Between a furnace's hot zone and the electrics in its base lies this cover. Cooling air and cables pass through it; fingers must not.

Datum: furnace axis; x right, y back.
- It rests on base flanges that begin at x = ±225 and y = ±228. The outer shell's foot begins at 247.
- M4 threads in the flanges at (±120, ±236), placed across bends.
- Frame rails, 20 wide, lie on it along y = ±184. M6 screws at (±235, ±184) clamp them through it to the flanges, each passing at most 108 × 9.81 / 4 = 265 N of weight.
- M4 threads of the switchgear plate below: (-121, -80) and (-121, 140).
- Air should rise outside the casing's bearers, whose outer faces are at x = ±160.
- Cables: grommets for 24 mm holes at (-100, 211), (100, 211) and (190, 211).
- 60 a year.

The frame's weight goes straight down through the deck into the base's flanges at the four M6 screws. The sheet is squeezed there and not bent, so 1.5 mm is enough and the part can stay flat. Galvanised DX51D needs no coating inside the cabinet; the laser cuts everything.

The deck is 488 mm square. It lies 19 mm deep on the side flanges and 16 mm on the front and rear ones, and ends 3 mm short of the shell's foot.

Air passes through 44 slots of 50 × 5 mm, 44 × 245 = 10,800 mm² in all. They lie between x = 167 and 217 on each side, clear of both bearers and flanges, so the air comes up near the casing's edge and rises round it. A finger cannot enter 5 mm.

The flanges' M4 threads shift with the bends. Their holes are therefore slots, 7 × 4.5 mm, long from front to back. The M6 screws have 8 mm holes, 1 mm free all round.

The part in CadQuery (millimetres):

```python
"""Deck."""

import cadquery as cq

BASE_T = 1.5
CLEAR = {3: 3.4, 4: 4.5, 5: 5.5, 6: 6.6}
LOOSE_M4, SLOT_M4 = 5.5, 7  # for screws whose places lie across bends or welds
VENT_W, VENT_L, VENT_PITCH = 5, 50, 12
GRIP_Y = 30
DECK = 488
DECK_SCREWS = (240, 472)
DECK_GROMMETS, GROMMET_HOLE = [(x, 211) for x in (-100, 100, 190)], 24
BUSH_BORE = 7
POST_Y = 184
BEARER_X = 150
FRAME_BOLT_X = 235
PLATE_X = -135
PLATE_SCREWS = 220
PLATE_NUT_DEEP = 14
PLATE_PLACES = [(PLATE_X + PLATE_NUT_DEEP, GRIP_Y + k * PLATE_SCREWS / 2) for k in (-1, 1)]

deck = (
    cq.Workplane("XY")
    .rect(DECK, DECK)
    .extrude(BASE_T)
    .edges("|Z")
    .fillet(6)
    .faces(">Z")
    .workplane(origin=(0, 0, BASE_T))
    .rarray(2 * (BEARER_X + 42), VENT_PITCH, 2, 22)
    .slot2D(VENT_L, VENT_W)
    .cutThruAll()
    .rarray(*DECK_SCREWS, 2, 2)
    .slot2D(SLOT_M4, CLEAR[4], 90)
    .cutThruAll()
    .rarray(2 * FRAME_BOLT_X, 2 * POST_Y, 2, 2)
    .hole(BUSH_BORE + 1)
    .pushPoints(DECK_GROMMETS)
    .hole(GROMMET_HOLE)
    .pushPoints(PLATE_PLACES)
    .hole(LOOSE_M4)
)

result = deck
```
